If a surgeon squeezes a punch on bone, something must give way in the handle before anything fails inside the knee. This pin is that piece. It also transmits every normal bite.

- It joins a link 0.8 mm thick to a lever tongue 1.9 mm thick, which has a central slit 0.9 mm wide.
- Holes in both: 0.8 mm.
- The tongue turns in a slot 2.0 mm wide, whose walls cover the ends of the pin.
- Must hold: 810 N from the link, and about 430 N in each of 25,000 bites.
- Must part: below 1,050 N, in a repeatable way, with the pieces staying in the slot.
- Renewable by the maker. Steam at 134 °C, saline.
- 2,000 a year, plus spares.

The window between holding and parting is narrow, 810 to 1,050 N, so the pin is a plain cylinder whose strength depends only on its diameter and its wire.

The slit puts it in double shear. At 0.78 mm each section is 0.478 mm², and hard 301 spring wire of 1,900 MPa tensile strength shears at about 0.6 of that, 1,140 MPa: 2 × 0.478 × 1,140 = about 1,090 N. That is 40 N over the limit, so the pin as drawn parts too late. Before it is made, it must come down to 0.73 mm, and the holes in link and tongue to 0.75 mm: 2 × 0.419 × 1,140 = about 950 N. Since that strength varies with the coil, samples of each coil are sheared before use.

The diameter leaves 0.02 mm of play in the holes. The length is 1.9 mm, equal to the tongue, so the slot's walls keep the pin in with no fastening, and its broken pieces too. Edges are chamfered 0.05 mm to enter the holes. The wire is cut and ground centreless.

The part in CadQuery (millimetres):

```python
"""Shear pin."""

import cadquery as cq

TONGUE_T = 1.9
PLAY = 0.02  # comes off the hole's diameter
SHEAR_D = 0.8
PIN_EDGE = 0.05
hole = SHEAR_D
length = TONGUE_T

pin = (
    cq.Workplane("XY")
    .circle((hole - PLAY) / 2)
    .extrude(length / 2, both=True)
    .edges("%CIRCLE")
    .chamfer(PIN_EDGE)
)

result = pin
```
